- Holds one corner of a glass panel, 9 mm thick and 15 kg in all, on a robot gripper with four such corners.
- Datum: the flat inner face of the finger that carries it (z 0); x outward along the panel's length; y 0 at mid-height of the opening for the panel.
- Finger: two M5 threads at x 29, y ±7.
- Gripper shut: panel's end at x 17, its long edge at z 7.
- A rubber pad, 8 mm thick, goes behind the panel's end and is squeezed by 1 mm.
- The panel slides in along x and may arrive slightly high, low or aside.
- Loads: 37 N of weight and about 60 N of end pressure.
- Room: 12 mm below the panel; x up to 40.
- Must not scratch glass.
- 1,200 a year, for all four corners.

Glass wants a softer material than metal, and the shape is a small pocket with three walls. Nylon powder printing makes it without a mould, and many fit in one build.

The block is 36 × 28 × 32 mm. Its mouth is 24 mm deep: 17 for the panel and 7 for the squeezed pad. It is 12 mm high, which leaves the panel 3 mm to enter. The side wall is 6 mm thick, so the panel's long edge has 1 mm of play. Chamfers of 3 mm at the mouth guide a panel that arrives out of line.

Ledge and lip are 8 mm thick. With 37 N near the ledge's tip, 21 mm out, the stress is 37 × 21 / 277 = 2.8 MPa, far below PA12's strength of about 45.

Two 5.5 mm holes behind the pocket take the screws across its full width. The shoe is symmetric about mid-height, so one form fits left and right corners.

CAD program (build123d, mm):

```python
"""Finger shoe."""

from build123d import *

CLEAR = {3: 3.4, 4: 4.5, 5: 5.5, 6: 6.6, 8: 9, 10: 11, 12: 13.5, 16: 17.5, 20: 22}
CENTRE = [(0, 0)]
DOWN = (Align.CENTER, Align.CENTER, Align.MAX)


def grid(us, vs):
    return [(u, v) for u in us for v in vs]


def both(size):
    return (-size, size)


def top(z, points=CENTRE):
    return [Pos(x, y, z) for x, y in points]


STROKE = 50
JAW_X = 575
WORK, PAD_T, PAD_SQUEEZE = (1134, 576, 9), 8, 1  # with both jaws on their inner stops the panel squeezes each pad (40 Shore A) by so much, about 125 N a jaw
SHOE = (36, 28, 32)
SHOE_WALL = 6
SHOE_LEAD = 3
SHOE_SCREWS = grid([29], both(7))
SHOE_MOUTH = (WORK[0] / 2 - PAD_SQUEEZE + PAD_T - (JAW_X - STROKE / 2), WORK[2] + 3)


def block(x0, x1, y0, y1, z0, z1, mode=Mode.ADD):
    with Locations((x0, y0, z0)):
        Box(x1 - x0, y1 - y0, z1 - z0, align=Align.MIN, mode=mode)


def holes(places, d, depth):
    with Locations(*places):
        Cylinder(d / 2, depth, align=DOWN, mode=Mode.SUBTRACT)


(length, height, width), (deep, gap) = SHOE, SHOE_MOUTH
with BuildPart() as shoe:
    block(0, length, -height / 2, height / 2, 0, width)
    fillet(shoe.edges().filter_by(Axis.Z).group_by(Axis.X)[-1], 3)
    block(0, deep, -gap / 2, gap / 2, SHOE_WALL, width, Mode.SUBTRACT)
    chamfer([e for e in shoe.edges().group_by(Axis.X)[0] if abs(e.center().Y) < gap / 2 + 1 and e.center().Z > 1], SHOE_LEAD)
    holes(top(width, SHOE_SCREWS), CLEAR[5], width)

result = shoe.part
```
